This part brings a belt's drive to the hollow, upright input shaft of a gear unit that turns a robot's tool.

- The shaft's upper end is 46 mm outside and 29 mm inside, with four M4 threads, 11 mm deep, on a 38.5 mm circle at 45°. It stands 4 mm out of the unit's fixed back.
- A tool shaft of 25 mm slides and turns through the middle and must not be touched.
- The belt is HTD 5M, 15 mm wide. Its lower edge runs 0.25 mm above the shaft's end face. It comes from a 24-tooth pulley with flanges on both sides; this part must turn 1.5 times slower.
- A fixed plate hangs over the rim, 19 mm above the shaft's end. It is fitted after the belt, and comes off when the belt is changed.
- Peak torque 2.2 N m, up to 3,550 rpm.
- 400 a year, in a closed housing.

The ratio of 1.5 from 24 teeth asks for 36, so the rim is 56.2 mm across. I turn it from 6061, light for a part that starts and stops all day, and mill the HTD grooves to form.

It is centred by a 46 mm recess, 2 mm deep, that fits over the shaft's end. This recess lies inside the lower flange and so adds no height. The flange stays 2 mm above the unit's back. The bore is 29 mm like the shaft's, which leaves 2 mm round the tool shaft.

Four M4 screws clamp it. At their radius of 19.25 mm the torque is only 2.2/0.01925 = 114 N, which friction carries easily. Their heads are sunk 4.5 mm, and 3.2 mm of metal remain between these seats and the tooth grooves, and 1 mm between them and the bore.

The teeth are 15.5 mm wide. On an upright shaft the belt tends to sink, so there is one flange, underneath. The top is open, where the belt goes on, and stays 3.5 mm below the fixed plate.

CAD program (CadQuery, mm):

```python
"""Roll pulley."""

import math
import cadquery as cq

LEAD_IN = 0.5  # at the mouth of every seat
BELT_PITCH = 5
CORD_LINE = 0.57
TEETH_W = 15.5
GROOVE_DEPTH, GROOVE_R, GROOVE_FLARE, TIP_R = 2.16, 1.65, 6, 0.48  # the HTD 5M groove
RIM_T = 2
RIM_H = 2
CLEARANCE = {3: 3.4, 4: 4.5, 5: 5.5, 6: 6.6, 8: 9, 12: 14}


def pulley_r(teeth):
    return teeth * BELT_PITCH / math.pi / 2 - CORD_LINE


def groove_cutter(teeth):
    """One HTD groove about +x, with rounded tips where it leaves the rim."""
    r, flare = pulley_r(teeth), math.radians(GROOVE_FLARE)
    root, across = cq.Vector(r - GROOVE_DEPTH + GROOVE_R, 0), cq.Vector(-math.sin(flare), math.cos(flare))
    turn = flare + math.asin((GROOVE_R + TIP_R + root.dot(across)) / (r - TIP_R))
    out = cq.Vector(math.cos(turn), math.sin(turn))
    rim, tip = out * r, out * (r - TIP_R)
    tip_middle = tip + (out - across).normalized() * TIP_R
    flank_top, flank_foot = tip - across * TIP_R, root + across * GROOVE_R
    return (
        cq.Workplane("XY")
        .moveTo(rim.x + 1, rim.y)
        .lineTo(rim.x, rim.y)
        .threePointArc((tip_middle.x, tip_middle.y), (flank_top.x, flank_top.y))
        .lineTo(flank_foot.x, flank_foot.y)
        .threePointArc((root.x - GROOVE_R, 0), (flank_foot.x, -flank_foot.y))
        .lineTo(flank_top.x, -flank_top.y)
        .threePointArc((tip_middle.x, -tip_middle.y), (rim.x, -rim.y))
        .lineTo(rim.x + 1, -rim.y)
        .close()
        .extrude(TEETH_W)
    )


teeth = 36
bore = 29
shaft_d = 46
screw = 4

r = pulley_r(teeth)
profile = [
    (bore / 2, 0),
    (shaft_d / 2, 0),
    (shaft_d / 2, -RIM_T + LEAD_IN),
    (shaft_d / 2 + LEAD_IN, -RIM_T),
    (r + RIM_H, -RIM_T),
    (r + RIM_H, 0),
    (r, 0),
    (r, TEETH_W),
    (bore / 2 + 0.3, TEETH_W),
    (bore / 2, TEETH_W - 0.3),
]
pulley = cq.Workplane("XZ").polyline(profile).close().revolve(360, (0, 0, 0), (0, 1, 0))

groove = groove_cutter(teeth).val()
grooves = cq.Workplane("XY").polarArray(0, 0, 360, teeth).eachpoint(lambda loc: groove.moved(loc))
pulley = pulley.cut(grooves)

# input screws
screws_pcd = (bore + shaft_d) / 2 + 1
pulley = (
    pulley.faces(">Z")
    .workplane(origin=(0, 0, TEETH_W))
    .polarArray(screws_pcd / 2, 45, 360, 4)
    .cboreHole(CLEARANCE[screw], 7.5, 4.5)
)

result = pulley
```
